Our breaker poles are cast in epoxy round a finished vacuum interrupter. The resin shrinks as it cures and would crack on the stiff ceramic, so something soft must go between. It has to fill every gap, because a void would spark under 185 kV impulse.

From one end face of the interrupter:

- 0 to 14: a metal cap, 105 across, its outer corner rounded to 7.5.
- 14 to 192.4: ceramic, 110 across.
- 192.4 to 206.4: a second cap like the first.

The resin's outside is 140 across at its thinnest, and at least 12 of resin must remain there. The contacts press along the axis with about 3 kN. The resin must take that directly from the caps' end faces, inside a circle of 84, so that the interrupter can't creep. The cushion must stand the resin's casting heat. Quantity: 1,500 a year.

Silicone yields when the resin shrinks, insulates, and stands the heat of casting. It is moulded straight onto the interrupter, because a sleeve pulled over the caps and the wider ceramic would trap air at both steps.

The outside is one plain cylinder of 114. That gives 2 mm over the ceramic and 4.5 over the caps, and fills the steps between them. The resin keeps 13 at its thinnest, against the 12 required.

At both ends the sleeve turns in over the caps, 2 thick, and stops at 84 across. Inside that circle the metal stays bare and the resin seats on it, so the 3 kN doesn't pass through rubber. A sleeve that covered the whole end would let the interrupter move at each closing.

The outer corners are rounded to 12. A sharp corner there would be a notch in the resin, just where shrinkage pulls.

CAD program (CadQuery, mm):

```python
"""Cushion sleeve. Takes up the resin's shrinkage round the ceramics"""

import cadquery as cq

T1 = 1.52
BOTTLE_X = 90
BOTTLE_D = 110
CERAMIC_LONG = 88
CAP_D = 105
CAP_HIGH = 14
CAP_WALL = T1
SHIELD_WALL = 1.21
BOTTLE_MID = BOTTLE_X + CAP_HIGH + CERAMIC_LONG + SHIELD_WALL
BOTTLE_END = 2 * BOTTLE_MID - BOTTLE_X
SLEEVE_D = 114
SLEEVE_LIP = 84
SLEEVE_WALL = 2

bottle_long = BOTTLE_END - BOTTLE_X

# The room for the bottle and its two caps
caps = cq.Workplane("XY").circle(CAP_D / 2).extrude(bottle_long).edges("%CIRCLE").fillet(6 + CAP_WALL)
bottle = cq.Workplane("XY").workplane(offset=CAP_HIGH).circle(BOTTLE_D / 2).extrude(bottle_long - 2 * CAP_HIGH)

sleeve = (
    cq.Workplane("XY")
    .workplane(offset=-SLEEVE_WALL)
    .circle(SLEEVE_D / 2)
    .extrude(bottle_long + 2 * SLEEVE_WALL)
    .edges("%CIRCLE")
    .fillet(12)
    .cut(caps)
    .cut(bottle)
)

# The open ends, inside the lips
opening = (
    cq.Workplane("XY")
    .workplane(offset=-SLEEVE_WALL)
    .circle(SLEEVE_LIP / 2)
    .extrude(bottle_long + 2 * SLEEVE_WALL)
)
sleeve = sleeve.cut(opening)

result = sleeve
```
